Operators run a palletizing station standing in front of its cabinet. We need the panel that forms the cabinet's front and carries the controls.

Neighbours and fixed sizes:
- Two side frames 476.2 mm apart. Their outline goes 960 mm up from the deck, which lies 200 mm above the floor, to a level top, with a 36° slope that starts 385 mm behind the front face. The radii are 60 mm at the slope's top and 110 mm at its foot. The panel stands between the frames; its side edges are TIG welded to them and ground flush.
- The top cover ends 420 mm behind the front face. A strip under the panel's edge carries it, on three M4 screws 8 mm from that edge and 160 mm apart.
- Touch screen, 2.8 kg: opening 330 x 250 mm, frame 366 x 286 mm, four M4 screws at ±175 and ±105 mm.
- Five 22 mm control units, one an emergency stop with a 40 mm head.
- Main switch for a 22 mm hole, with a 64 mm plate.
- 120 mm fan, screws 105 mm apart, under a 148 mm grille.

Pushed and leaned on all day in a dusty hall. Yearly need: 200.

The side frames fix the outline, so the work lies in placing the controls and keeping the face free of seams. A single 1.9 mm sheet of DC01 is laser cut flat and rolled at both radii. That leaves no joint between screen and buttons to catch dust.

The slope is 385/cos 36° = 476 mm long, and the two bends leave it flat from about 20 to 420 mm. The screen's centre lies 180 mm down, so its frame ends at 323 mm. The five 22.5 mm holes lie at 368 mm, 75 mm apart. That keeps the stop button's head 25 mm clear of the frame and about 40 mm from its neighbours.

On the upright face the main switch sits 500 mm above the deck, so 700 mm above the floor and within easy reach, and the fan's 116 mm opening at 220 mm. Three 4.5 mm holes along the top edge take the cover strip's screws.

The part in FreeCAD (millimetres):

```python
"""Console. z = 0 is the floor, 200 under the deck; x = 0 lies 770 behind the front face, and y = 0 midway between the side frames."""

import math
import FreeCAD as App
import Part
from FreeCAD import Vector

DECK_Z = 200
SHEET = 1.9
CAB_FRONT, CAB_W, CAB_TOP = 770, 480, 1160
SLOPE_X, SLOPE = 385, 36
NOSE_Z = CAB_TOP - (CAB_FRONT - SLOPE_X) * math.tan(math.radians(SLOPE))
BROW_R, NOSE_R = 60, 110
INNER_W = CAB_W - 2 * SHEET
COVER_FRONT = 350
LEDGE_SCREW_AT, LEDGE_PITCH = 8, 160  # the cover strip's screws: from the panel's top edge, and between them
PANEL_HOLE = 22.5  # IEC 60947-5-1
SCREEN_U = 180
SCREEN_H = 250
SCREEN_W = 330
BUTTON_U, BUTTON_PITCH = 368, 75
ISOLATOR_Z, FAN_Z, FAN, FAN_PITCH = 700, 420, 120, 105
CLEAR = {2.5: 2.9, 3: 3.4, 4: 4.5, 5: 5.5, 6: 6.6, 8: 9, 10: 11, 12: 13.5}


def polar(r, angle):
    return r * math.cos(math.radians(angle)), r * math.sin(math.radians(angle))


def pos(x, y, z=0):
    return App.Placement(Vector(x, y, z), App.Rotation())


def facing(origin, z_dir, x_dir):
    return App.Placement(origin, App.Rotation(x_dir, z_dir.cross(x_dir), z_dir, "ZXY"))


def holes(places, d):
    """Cutters through the sheet, whose outer face is at each place."""
    drill = Part.makeCylinder(d / 2, 3 * SHEET, Vector(0, 0, -2 * SHEET))
    return [drill.transformed(place.toMatrix()) for place in places]


def side_outline(inset=0.0):
    """The panel's side, from the cover to the deck, inset from the cabinet's edges."""
    a = math.radians(SLOPE)
    y = -INNER_W / 2
    brow = Vector(SLOPE_X - BROW_R * math.tan(a / 2), y, CAB_TOP - BROW_R)
    nose = Vector(CAB_FRONT - NOSE_R, y, NOSE_Z - NOSE_R * math.tan(math.pi / 4 - a / 2))

    def on_arc(centre, r, angle):
        across, up = polar(r - inset, angle)
        return centre + Vector(across, 0, up)

    normal = 90 - SLOPE
    top = Vector(COVER_FRONT, y, CAB_TOP - inset)
    foot = Vector(CAB_FRONT - inset, y, DECK_Z)
    b1, b2, b3 = [on_arc(brow, BROW_R, t) for t in (90, (90 + normal) / 2, normal)]
    n1, n2, n3 = [on_arc(nose, NOSE_R, t) for t in (normal, normal / 2, 0)]
    edges = [
        Part.LineSegment(top, b1).toShape(),
        Part.Arc(b1, b2, b3).toShape(),
        Part.LineSegment(b3, n1).toShape(),
        Part.Arc(n1, n2, n3).toShape(),
        Part.LineSegment(n3, foot).toShape(),
    ]
    return edges, top, foot


def shell_strip():
    """The part of the cabinet's skin between the cover and the deck."""
    outer, outer_top, outer_foot = side_outline()
    inner, inner_top, inner_foot = side_outline(SHEET)
    ends = [Part.LineSegment(outer_top, inner_top).toShape(), Part.LineSegment(outer_foot, inner_foot).toShape()]
    return Part.Face(Part.Wire(Part.sortEdges(outer + inner + ends)[0]))


def on_front(y, z):
    return facing(Vector(CAB_FRONT, y, z), Vector(1, 0, 0), Vector(0, 1, 0))


def on_slope(y, u):
    across, down = polar(u, -SLOPE)
    return facing(Vector(SLOPE_X + across, y, CAB_TOP + down), Vector(math.sin(math.radians(SLOPE)), 0, math.cos(math.radians(SLOPE))), Vector(0, 1, 0))


FRONT_LEDGE = App.Placement(Vector(COVER_FRONT, 0, CAB_TOP), App.Rotation(Vector(0, 0, 1), 180))


def ledge_screws(at):
    return [at * pos(-LEDGE_SCREW_AT, k * LEDGE_PITCH) for k in (-1, 0, 1)]


BUTTONS = [k * BUTTON_PITCH for k in range(-2, 3)]
SCREEN_SCREWS = [(a * (SCREEN_W / 2 + 10), b * (SCREEN_H / 2 - 20)) for a in (-1, 1) for b in (-1, 1)]
FAN_SCREWS = [(a * FAN_PITCH / 2, b * FAN_PITCH / 2) for a in (-1, 1) for b in (-1, 1)]

console = shell_strip().extrude(Vector(0, INNER_W, 0))
screen = Part.makeBox(SCREEN_W, SCREEN_H, 3 * SHEET, Vector(-SCREEN_W / 2, -SCREEN_H / 2, -1.5 * SHEET))
cuts = [screen.transformed(on_slope(0, SCREEN_U).toMatrix())]
cuts += holes([on_slope(0, SCREEN_U) * pos(*at) for at in SCREEN_SCREWS] + [on_front(0, FAN_Z) * pos(*at) for at in FAN_SCREWS], CLEAR[4])
cuts += holes([on_slope(y, BUTTON_U) for y in BUTTONS] + [on_front(0, ISOLATOR_Z)], PANEL_HOLE)
cuts += holes([on_front(0, FAN_Z)], FAN - 4)
cuts += holes(ledge_screws(FRONT_LEDGE), CLEAR[4])

result = console.cut(cuts)
Part.show(result)
```
